- Yearly need: 200,000, one for each small servo, whose underside it closes.
- Datum: body centre at the seam with the middle case, z up, y along the body; mm.
- Middle case: outside 13.47 × 28.27; recess 12.27 × 27.07, 0.7 deep.
- Motor, y −5.35: 12 mm can, 10 over the flats across x; end cap at z −5.0, 4 mm rear boss to z −5.8, solder tags beside it to z −5.7.
- Circuit board: y 1.4 to 12.8, 10.8 wide, underside z 0.7. A foam pad under it, 6 × 4 × 2 at y 6.8, must be pressed up to keep the board in place.
- Lead: three 1.2 mm cores side by side, leaving at the +y end on the seam; it must not pull out.
- Four 1.4 × 24 screws at (±4.9, ±12.3), heads 2.7 × 1.16, points at z 18.4.
- Room below the seam: 9 mm. Coarse dust, −10 to 50 °C.

The motor's rear boss sets the depth. With a 1.0 mm floor, thinned to 0.8 mm under the boss and tags, the underside lies 6.8 mm below the seam and the boss keeps 0.2 mm of air.

It is moulded in PBT-GF30, with a spigot that enters the middle case with 0.04 mm of play a side. The screw length puts the heads' seats 1.2 mm above the underside, so each lower corner has an open notch that takes the head. The inside steps in round these notches, and the steps stand 0.3 mm back from the motor's round end cap.

Short ribs stop 0.2 mm under the motor and the board, so neither can drop far. A cross rib squeezes the foam pad from 2 to 1.35 mm and holds the board up. At the cable end, a notch forms the lower half of a 0.95 mm gap, which squeezes the 1.2 mm cores by a fifth.

CAD program (build123d, mm):

```python
"""Bottom cover. Heights count from its underside, so the seam at the brief's z 0 is at 6.8 here; the upper seam is at the middle case's far end."""

import math
from build123d import *

CASE_W, CASE_L, CASE_R = 13.2, 28, 0.8  # at the upper seam
DRAFT = 0.6
WALL, FLOOR = 1.2, 1.0
SEAM_LOW, SEAM_HIGH, SEAM_GAP = 6.8, 19.6, 0.1
EDGE_R = 0.3
SKIRT, SPIGOT_H, SPIGOT_PLAY = 0.6, 0.7, 0.04  # half-lap at both seams
LEAD_IN, STOP_GAP = 0.2, 0.2
RIB, INSIDE_R, FLOOR_R = 0.9, 0.45, 0.25
SCREW_X = 4.9
SCREW_Y = 12.3
CLEAR_D = 1.6
COLUMN_R = 1.6
NOTCH_R, NOTCH_H = 1.5, 1.2
OUTPUT_CENTRES = 6.75
MOTOR_CENTRES = 5.9
OUTPUT_Y = 7.3
MIDDLE_Y = OUTPUT_Y - OUTPUT_CENTRES
MOTOR_Y = MIDDLE_Y - MOTOR_CENTRES
PLATE_Z = 16.8
HOOD_TAPER = 15
SHUT_OFF = 3
MOTOR_D = 12
MOTOR_FLATS = 10
MOTOR_L = 15
MOTOR_REAR_H = 0.8
MOTOR_RIB_PITCH = 4.4
MOTOR_REST_X = 3.7
MOTOR_RELIEF_W, MOTOR_RELIEF_L, MOTOR_CAP_GAP = 5, 10, 0.3
BOARD_Z = 7.5
LEDGE_X = 5.0
LEDGE_YS = (4.6, 9.0)
PAD_T = 2
PAD_Y = 6.8
PAD_SQUEEZE = 0.65
CORE_D = 1.2
LEAD_GAP = 0.95  # the notch squeezes the insulation by a fifth
SLOPE = math.tan(math.radians(DRAFT))
SCREWS = [(sx * SCREW_X, sy * SCREW_Y) for sy in (-1, 1) for sx in (-1, 1)]
LOW = (Align.CENTER, Align.CENTER, Align.MIN)


def level(z):
    return Plane.XY.offset(z)


def case_size(z, inset=0.0):
    """Width and length of the case at a height. It is widest at the lower seam."""
    grow = 2 * (SLOPE * (SEAM_HIGH - SEAM_LOW - abs(z - SEAM_LOW)) - inset)
    return CASE_W + grow, CASE_L + grow


def case_outline(z, inset=0.0):
    with BuildSketch() as outline:
        RectangleRounded(*case_size(z, inset), max(CASE_R - inset, EDGE_R))
    return outline.sketch


def corners(radius):
    """Four corner patches that reach this far inward from the screws."""
    reach = 3 * radius
    with BuildSketch() as patches:
        with Locations(*[(x + math.copysign(reach - radius, x), y + math.copysign(reach - radius, y)) for x, y in SCREWS]):
            RectangleRounded(2 * reach, 2 * reach, radius)
    return patches.sketch


def room_outline(z, column=COLUMN_R):
    """The inside of the case between its walls and screw columns."""
    with BuildSketch() as room:
        add(case_outline(z, WALL))
        add(corners(column), mode=Mode.SUBTRACT)
        width, length = case_size(z, WALL)
        fillet([v for v in room.vertices() if math.isclose(abs(v.X), width / 2, abs_tol=1e-6) or math.isclose(abs(v.Y), length / 2, abs_tol=1e-6)], INSIDE_R)
    return room.sketch


def hollow(outline, mouth, end):
    """A drafted room from its mouth to its rounded end, above or below, to be taken from a piece."""
    way = Vector(0, 0, end - mouth).normalized()
    with BuildPart() as room:
        with BuildSketch(level(mouth)):
            add(outline)
        extrude(amount=abs(end - mouth), dir=way)
        draft([f for f in room.faces() if abs(f.normal_at().Z) < 0.5], Plane((0, 0, mouth), z_dir=way), DRAFT)
        fillet(room.faces().sort_by(Axis((0, 0, 0), way))[-1].edges(), FLOOR_R)
    return room.part


def lead_notch():
    with BuildSketch() as notch:
        with Locations((0, CASE_L / 2)):
            Rectangle(3 * CORE_D + STOP_GAP, 3 * WALL)
    return notch.sketch


rim, top = SEAM_LOW - SEAM_GAP, SEAM_LOW + SPIGOT_H
with BuildPart() as cover:
    with BuildSketch(level(rim)):
        add(case_outline(rim))
    extrude(amount=-rim, taper=DRAFT)
    fillet(cover.edges().group_by(Axis.Z)[0], EDGE_R)
    with BuildSketch(level(rim)):
        add(case_outline(rim, SKIRT + SPIGOT_PLAY))
    extrude(amount=top - rim, taper=DRAFT)
    chamfer(cover.edges().group_by(Axis.Z)[-1], LEAD_IN / 2)
    # the room inside steps in round the screw notches
    add(hollow(room_outline(SEAM_LOW), top, NOTCH_H + RIB), mode=Mode.SUBTRACT)
    add(hollow(room_outline(SEAM_LOW, NOTCH_R + RIB), top, FLOOR), mode=Mode.SUBTRACT)
    with BuildSketch(level(FLOOR)):  # relief under the motor's rear boss and tags
        with Locations((0, MOTOR_Y)):
            SlotOverall(MOTOR_RELIEF_L, MOTOR_RELIEF_W, rotation=90)
    extrude(amount=PLATE_Z - MOTOR_L - MOTOR_REAR_H - STOP_GAP - FLOOR, taper=HOOD_TAPER, mode=Mode.SUBTRACT)
    cap_floor = PLATE_Z - MOTOR_L - STOP_GAP
    with BuildSketch(level(cap_floor)):  # the steps stand back from the motor's end cap
        with Locations((0, MOTOR_Y)):
            Circle(MOTOR_D / 2 + MOTOR_CAP_GAP)
            Rectangle(MOTOR_FLATS, CASE_L, mode=Mode.INTERSECT)
    extrude(amount=NOTCH_H + RIB - cap_floor, taper=-SHUT_OFF, mode=Mode.SUBTRACT)
    with BuildSketch(level(NOTCH_H)):
        add(corners(NOTCH_R))
    extrude(amount=-NOTCH_H, taper=-DRAFT, mode=Mode.SUBTRACT)
    with Locations(*[(x, y, NOTCH_H) for x, y in SCREWS]):
        Cone(CLEAR_D / 2, CLEAR_D / 2 + SLOPE * (top - NOTCH_H), top - NOTCH_H, align=LOW, mode=Mode.SUBTRACT)
    # stops just under the motor's end cap and under the board's edges, and a cross rib under the pad
    root = FLOOR - FLOOR_R
    motor_ys = [MOTOR_Y + k * MOTOR_RIB_PITCH / 2 for k in (-1, 1)]
    for x, ys, underside in ((MOTOR_REST_X, motor_ys, PLATE_Z - MOTOR_L), (LEDGE_X, LEDGE_YS, BOARD_Z)):
        rest_w = CASE_W / 2 - SKIRT - x
        with BuildSketch(level(root)):
            with Locations(*[(0, y) for y in ys]), GridLocations(2 * x + rest_w, 0, 2, 1):
                Rectangle(rest_w, RIB)
        extrude(amount=underside - STOP_GAP - root, taper=DRAFT)
    with BuildSketch(level(root)):
        with Locations((0, PAD_Y)):
            Rectangle(CASE_W - 2 * SKIRT, FLOOR)
    extrude(amount=BOARD_Z - PAD_T + PAD_SQUEEZE - root, taper=DRAFT)
    # the notch that clamps the lead
    with BuildSketch(level(SEAM_LOW - LEAD_GAP / 2)):
        add(lead_notch())
    extrude(amount=SPIGOT_H + LEAD_GAP / 2, taper=-SHUT_OFF, mode=Mode.SUBTRACT)

result = cover.part
```
